We need the sheet for a servo motor's rotor core: 2.8 million a year, for 50,000 cores 28 mm long.

- Eight arc magnets are bonded round the core. Each is 8.4 mm wide and as long as the core, with an inner radius of 12.02 mm.
- The magnets need even spacing, and a stop against sliding round at 1.91 N m.
- The shaft's seat is 12.54 mm across. The core goes on as one block, and the fit alone carries the torque.
- The axis reverses all day, so inertia counts.
- Top speed 4500 rpm, about 90 C.

The magnets' inner radius sets the outside at 24 mm, which leaves 0.02 mm for adhesive. Eight ridges, 0.6 mm wide and 0.6 high, stand between the magnets with about 0.13 mm to each magnet's foot. They space the magnets during bonding. At peak torque each pushes with only 1.91 / 0.012 / 8 = 20 N.

Flux enters under a magnet and turns sideways to its neighbours, so the iron under a magnet's middle does least. A 3.2 mm hole sits there, at radius 9.2. It leaves 1.2 mm of iron outside and 1.35 toward the bore. Eight of them take about 0.012 kg cm2 off the rotor.

The sheet is 0.5 mm M400-50A, pierced and blanked. Four half-sheared pegs between the holes lock it to the next, so the core can be pressed on as a block. With pegs on every sheet, the die would lock each core to the next as well, and the blocks would never part at 28 mm. So one sheet in 56, the one whose pegs would stand out of the core's end, has four 1.2 mm holes right through in their place. Its neighbour's pegs are 0.25 high and grip in these holes as they would in a pit. The die needs punches for them that act on that sheet alone. The program draws both sheets, and its result is the one with pegs. The bore is reamed to 12.5 mm, 0.04 under the shaft.

The part in FreeCAD (millimetres):

```python
"""Rotor lamination."""

import math
import FreeCAD as App
import Part
from FreeCAD import Vector

SHEET_T = 0.5
INTERLOCK_D, INTERLOCK_H, INTERLOCK_GRIP = 1.2, 0.25, 0.01  # half-sheared pegs, by which the die locks each sheet into the one before
POLES = 8
ROTOR_D = 24
ROTOR_BORE = 12.5
RIDGE_W, RIDGE_H = 0.6, 0.6
LIGHTENING_D, LIGHTENING_R = 3.2, 9.2


def polar(radius, angle):
    return radius * math.cos(math.radians(angle)), radius * math.sin(math.radians(angle))


def quartered(x, y):
    """A point and its three copies, a quarter turn apart."""
    return [(x, y), (-y, x), (-x, -y), (y, -x)]


def cylinders(diameter, height, points, z=0):
    return [Part.makeCylinder(diameter / 2, height, Vector(x, y, z)) for x, y in points]


def interlocked(outline, interlocks):
    """A sheet with a pit below and a peg above at each interlock."""
    sheet = outline.extrude(Vector(0, 0, SHEET_T))
    sheet = sheet.cut(cylinders(INTERLOCK_D, INTERLOCK_H, interlocks))
    pegs = cylinders(INTERLOCK_D + INTERLOCK_GRIP, INTERLOCK_H, interlocks, SHEET_T)
    return sheet.fuse(pegs).removeSplitter()


LIGHTENING_HOLES = [polar(LIGHTENING_R, k * 360 / POLES) for k in range(POLES)]
ROTOR_INTERLOCKS = quartered(*polar(LIGHTENING_R, 180 / POLES))


def rotor_outline():
    radius = ROTOR_D / 2
    tip_radius = math.hypot(radius + RIDGE_H, RIDGE_W / 2)
    root_angle = math.degrees(math.asin(RIDGE_W / 2 / radius))
    tip_angle = math.degrees(math.asin(RIDGE_W / 2 / tip_radius))
    pitch = 360 / POLES
    edges = []
    for k in range(POLES):
        angle = (k + 0.5) * pitch
        # these space the magnets and drive them
        ridge = [
            Vector(*polar(radius, angle - root_angle), 0),
            Vector(*polar(tip_radius, angle - tip_angle), 0),
            Vector(*polar(tip_radius, angle + tip_angle), 0),
            Vector(*polar(radius, angle + root_angle), 0),
        ]
        edges += [Part.LineSegment(a, b).toShape() for a, b in zip(ridge, ridge[1:])]
        middle = Vector(*polar(radius, angle + pitch / 2), 0)
        next_ridge = Vector(*polar(radius, angle + pitch - root_angle), 0)
        edges.append(Part.Arc(ridge[-1], middle, next_ridge).toShape())
    return Part.Face(Part.Wire(edges))


def make_rotor_lamination(ends_core=False):
    """The sheet with pegs, or the one in 56 that ends a core: its plain holes take its neighbour's pegs, and it can't lock to the next core."""
    if ends_core:
        lamination = rotor_outline().extrude(Vector(0, 0, SHEET_T))
        lamination = lamination.cut(cylinders(INTERLOCK_D, SHEET_T, ROTOR_INTERLOCKS))
    else:
        lamination = interlocked(rotor_outline(), ROTOR_INTERLOCKS)
    lamination = lamination.cut(Part.makeCylinder(ROTOR_BORE / 2, SHEET_T))
    # under the middle of each magnet, where the core carries least flux
    return lamination.cut(cylinders(LIGHTENING_D, SHEET_T, LIGHTENING_HOLES))


end_lamination = make_rotor_lamination(ends_core=True)  # one in 56
result = make_rotor_lamination()  # the other 55
Part.show(result)
```
